Carries a sliding door's belt drive on a robot's frame, and screens the bag bay from drive and wheel. Datum: robot's middle on the floor; x right, y rearward, z up (mm).
- Frame face y -145, M4 threads at (x, z): (188, 204), (188, 364), (188, 444), (308, 284), (308, 364).
- Top rail: underside z 538, M4 at x 24, y -135. Shelf rail: top z 152, M4 at x 24, y -53. The door hangs from the top rail; welding scatters heights by 2.
- Gearmotor at (370, 300): two M3, 22 apart vertically, 12 mm boss. Idler, M4 stud at (22, 300), needs ±2.5 along x. Belt pull 40 N.
- Door parts pass at y -149.5.
- Wheel: 140 diameter, 45 wide, at x 65, y -120; top z 140, rising 10.
- Room: below z 535 ahead of the frame; right of x -2, or of -15 under z 170; beyond x 318 only z 250 to 350.
- 150 a year.

The idler is the hard spot: it sits 178 mm from the nearest upright thread, on what would be a loose edge of sheet. So the free edge at x 8 gets a 20 mm flange, and the plate is screwed to the top rail above and the shelf rail below.

It is all one 2 mm aluminium sheet, cut and folded. At its foot it turns inward at z 152 as a fender, 2 mm above the wheel at full rise and 25 mm past its inner face. A top rail welded 2 mm low would bring the fender down onto the tyre at full rise. The fender can't sit higher to allow for that: the bag shelf's lip hangs 3 mm above it, and a rail welded 2 mm high already leaves only 1 mm there. So the frame's designer is asked to set the welding jig to hold that rail at most 1 mm low, and to gauge each frame after welding; that leaves 1 mm over the tyre. An ear reaches right to x 386 for the motor, between z 280 and 344.

The door takes its height from the top rail, so the plate does too: its upper tab sits against that rail, and the five upright screws pass through vertical slots, 9 x 5 mm. The idler's slot is 10 mm long, to tension the belt. At 2 mm thick the plate leaves 2.5 mm to the passing door parts.

CAD program (CadQuery, mm):

```python
"""Door plate. Carries the door's drive and shields the bay from it; its foot is the near wheel's fender. Like the door it takes its height from the top rail,
so its other screws stand in slots"""

import cadquery as cq

HEIGHT = 550
CLEARANCE = 25  # under the covers
MID = CLEARANCE + HEIGHT / 2
PULLEY_X = 370
IDLER_X = 22
MOTOR_D = 28
MOTOR_PCD = 22
DOOR_PLATE_FROM, DOOR_PLATE_TOP, FENDER_Z, FENDER_TO = 8, 534, 152, -72  # the fender clears the risen wheel by 2, so the top rail may lie at most 1 low
EDGE_FLANGE, STAY_X, STAY_W, STAY_SLOT = 20, 24, 14, 9
TUBE = 20
HOOP_X, FRAME_Y, FRAME_TOP = (-308, 188, 308), 145, 558
POST_Y, FRAME_X = FRAME_Y - TUBE / 2, HOOP_X[2] + TUBE / 2
DECK_Z = 90
UPRIGHT_FROM, UPRIGHT_TO = DECK_Z + TUBE, FRAME_TOP - TUBE
UPRIGHT_MID = (UPRIGHT_FROM + UPRIGHT_TO) / 2
FACE_Z = [UPRIGHT_MID + dz for dz in (-120, -40, 40, 120)]  # rivet nuts toward front or back
RAIL_TO = HOOP_X[1] - TUBE / 2
CLEAR = {3: 3.4, 4: 4.5, 5: 5.5, 6: 6.6}  # ISO 273 clearance holes
WIDE = {4: 5, 5: 6, 6: 7}  # holes that take up the scatter of welding and forming
WHEEL_W = 45
WHEEL_Y = 120
AXLE_SHOULDER = 70.5
BRAKE_PLATE_T = 3
CARRIER_W = 32
GUIDE_Y = WHEEL_Y + WHEEL_W / 2 - AXLE_SHOULDER - BRAKE_PLATE_T - CARRIER_W / 2
KICK_RIGHT = -15
PLATE_T = 2  # thickness of the sheet


def folded(workplane, path, t, r):
    """Section of a sheet with one square bend, whose outside follows path, turning left, with inside bend radius r."""
    start, corner, end = [cq.Vector(*p) for p in path]
    a, b = start - corner, end - corner
    run_a, run_b = a.Length, b.Length
    a, b = a.normalized(), b.normalized()

    def at(u, v):
        p = corner + a * u + b * v
        return p.x, p.y

    return (
        workplane.moveTo(*at(run_a, 0))
        .lineTo(*at(r + t, 0))
        .tangentArcPoint(at(0, r + t), relative=False)
        .lineTo(*at(0, run_b))
        .lineTo(*at(t, run_b))
        .lineTo(*at(t, r + t))
        .tangentArcPoint(at(r + t, t), relative=False)
        .lineTo(*at(run_a, t))
        .close()
    )


DOOR_PLATE_SCREWS = [(HOOP_X[1], FACE_Z[k]) for k in (0, 2, 3)] + [(HOOP_X[2], FACE_Z[k]) for k in (1, 2)]

front, hoop, foot = -FRAME_Y - PLATE_T, HOOP_X[1] + TUBE / 2, FENDER_Z + 2 * PLATE_T
tip, low, high = PULLEY_X + MOTOR_D / 2 + 2, FACE_Z[1] - 12, FACE_Z[2] + 12
edge, flat = DOOR_PLATE_FROM, DOOR_PLATE_FROM + 2 * PLATE_T + 1

plate = (
    cq.Workplane("XZ", origin=(0, -FRAME_Y, 0))
    .polyline([
        (KICK_RIGHT + 1, foot + 1), (RAIL_TO - 3, foot + 1), (RAIL_TO - 3, foot + 20), (hoop, foot + 20),
        (hoop, low), (FRAME_X, low), (FRAME_X, MID - 20), (tip, MID - 20),
        (tip, MID + 44), (FRAME_X, MID + 44), (FRAME_X, high), (hoop, high),
        (hoop, DOOR_PLATE_TOP), (flat, DOOR_PLATE_TOP), (flat, foot + 14), (KICK_RIGHT + 1, foot + 14),
    ])
    .close()
    .extrude(PLATE_T)
    .edges("|Y")
    .fillet(3)
    .pushPoints(DOOR_PLATE_SCREWS)
    .slot2D(STAY_SLOT, WIDE[4], 90)
    .cutBlind(PLATE_T)
    .pushPoints([(PULLEY_X, MID - MOTOR_PCD / 2), (PULLEY_X, MID + MOTOR_PCD / 2)])
    .circle(CLEAR[3] / 2)
    .cutBlind(PLATE_T)
    .pushPoints([(PULLEY_X, MID)])
    .circle(12.2 / 2)
    .cutBlind(PLATE_T)
    .pushPoints([(IDLER_X, MID)])
    .slot2D(10, CLEAR[4])
    .cutBlind(PLATE_T)
)

fender = folded(
    cq.Workplane("YZ", origin=(KICK_RIGHT + 1, 0, 0)),
    [(front, foot + 6), (front, FENDER_Z), (FENDER_TO, FENDER_Z)], PLATE_T, PLATE_T,
).extrude(RAIL_TO - 3 - (KICK_RIGHT + 1))

tongue_from, tongue_to = FENDER_TO - 5, TUBE / 2 - GUIDE_Y
tongue = (
    cq.Workplane("XY", origin=(0, 0, FENDER_Z))
    .center(STAY_X, (tongue_from + tongue_to) / 2)
    .rect(TUBE, tongue_to - tongue_from)
    .extrude(PLATE_T)
    .edges("|Z")
    .fillet(3)
    .cut(
        cq.Workplane("XY", origin=(STAY_X, -GUIDE_Y, FENDER_Z))
        .slot2D(STAY_SLOT, WIDE[4], 90)
        .extrude(PLATE_T)
    )
)

flange = folded(
    cq.Workplane("XY", origin=(0, 0, foot + 2 * EDGE_FLANGE)),
    [(edge, front + EDGE_FLANGE), (edge, front), (flat + 3, front)], PLATE_T, PLATE_T,
).extrude(DOOR_PLATE_TOP - 4 - (foot + 2 * EDGE_FLANGE))

stay = (
    folded(
        cq.Workplane("XZ", origin=(0, front + EDGE_FLANGE, 0)),
        [(STAY_X + 7, UPRIGHT_TO), (edge, UPRIGHT_TO), (edge, DOOR_PLATE_TOP - 8)], PLATE_T, PLATE_T,
    )
    .extrude(STAY_W)
    .cut(
        cq.Workplane("XY", origin=(STAY_X, -POST_Y, UPRIGHT_TO - PLATE_T))
        .circle(WIDE[4] / 2)
        .extrude(PLATE_T)
    )
)

result = plate.union(fender).union(tongue).union(flange).union(stay)
```
